A robot's ankle is driven from one side. On the other side the moving side plate needs a bearing, and this part carries it. It is fixed to the standing frame, over the rear end of the drive unit. Measure from the frame's face, outward along the axis.

- Frame: a 113 mm bore with a 0.5 mm lead-in, and six M4 threads on a 120 mm circle, the first at 30°. The frame is round there, 128 mm across.
- Drive unit: 102 mm across, standing 26 mm out of the face.
- Bearing: 6805 (25 × 37 × 7), with its inner side at 34 mm. Its inner ring may be touched up to 28.8 mm diameter.
- Side plate: it turns round the bearing, with its inner face at 34 mm too.
- Cables: a bundle 11.4 mm thick and two 3 mm leads pass along the axis; plugs up to 11 mm go through one by one.

Load: up to 1.1 kN across the bearing, with one arm held out sideways and loaded. Indoors. We build 150 a year.

The bearing sits beyond the drive unit, so the hub becomes a cup over it. Everything is round, so I turn it from 6061-T6 bar, drill it in a jig and anodise it.

The cup is 104 mm inside, 1 mm clear of the unit all round, and its floor begins at 28 mm, about 2 mm behind the unit's end. A 3 mm deep spigot of 112.95 mm centres it in the frame. The 5 mm flange takes the six M4 screws.

Beyond the 4 mm floor a shoulder of 28.2 mm stops the inner ring without touching the seal. The seat is 25.01 mm, for a light press. Through it runs a 21 mm bore for the cables. That leaves only 2 mm of wall, so I check it: 1,100 N at the middle of the bearing, 3.5 mm from the shoulder, bends the ring with 3.9 N m. Over 770 mm³ that is 5 MPa. The bore leaves strength to spare.

The part in CadQuery (millimetres):

```python
"""Ankle idler hub. A cup over a leg module's tail, with the axle for the other side plate."""

import cadquery as cq

FIT = 0.05
M4_CLEARANCE = 4.5
LARGE_OD = 102
G32_OD = 112
BARREL_R, BARREL_PCD, BARREL_BOLTS = 64, 120, 6  # the frames round the leg's modules, and their idlers' screws
PEDESTAL_X = 52
PLATE_X = 86
HUB_BORE = 21

length = PLATE_X - PEDESTAL_X

bore, width, collar = 25, 7, 28.8  # 6805 bearing: bore, width, inner ring
pilot, cup = (G32_OD + 1 - FIT) / 2, LARGE_OD / 2 + 1
axle_r, bore_r = bore / 2 + 0.005, HUB_BORE / 2
top = length + width

# radii and heights, with the chamfers drawn in
profile = [
    (cup, -3),
    (pilot - 0.5, -3), (pilot, -2.5),
    (pilot, 0),
    (BARREL_R - 0.3, 0), (BARREL_R, 0.3),
    (BARREL_R, 4.5), (BARREL_R - 0.5, 5),
    (cup + 3, 5),
    (cup + 3, length - 3), (cup + 2, length - 2),
    (collar / 2 - 0.3, length - 2),
    (collar / 2 - 0.3, length),
    (axle_r, length),
    (axle_r, top - 0.5), (axle_r - 0.5, top),
    (bore_r + 1, top), (bore_r, top - 1),
    (bore_r, length - 5), (bore_r + 1, length - 6),
    (cup, length - 6),
]
hub = cq.Workplane("XZ").polyline(profile).close().revolve(360, (0, 0, 0), (0, 1, 0))

bolt_holes = (
    cq.Workplane("XY")
    .polarArray(BARREL_PCD / 2, 30, 360, BARREL_BOLTS)
    .circle(M4_CLEARANCE / 2)
    .extrude(5)
)
hub = hub.cut(bolt_holes)

result = hub
```
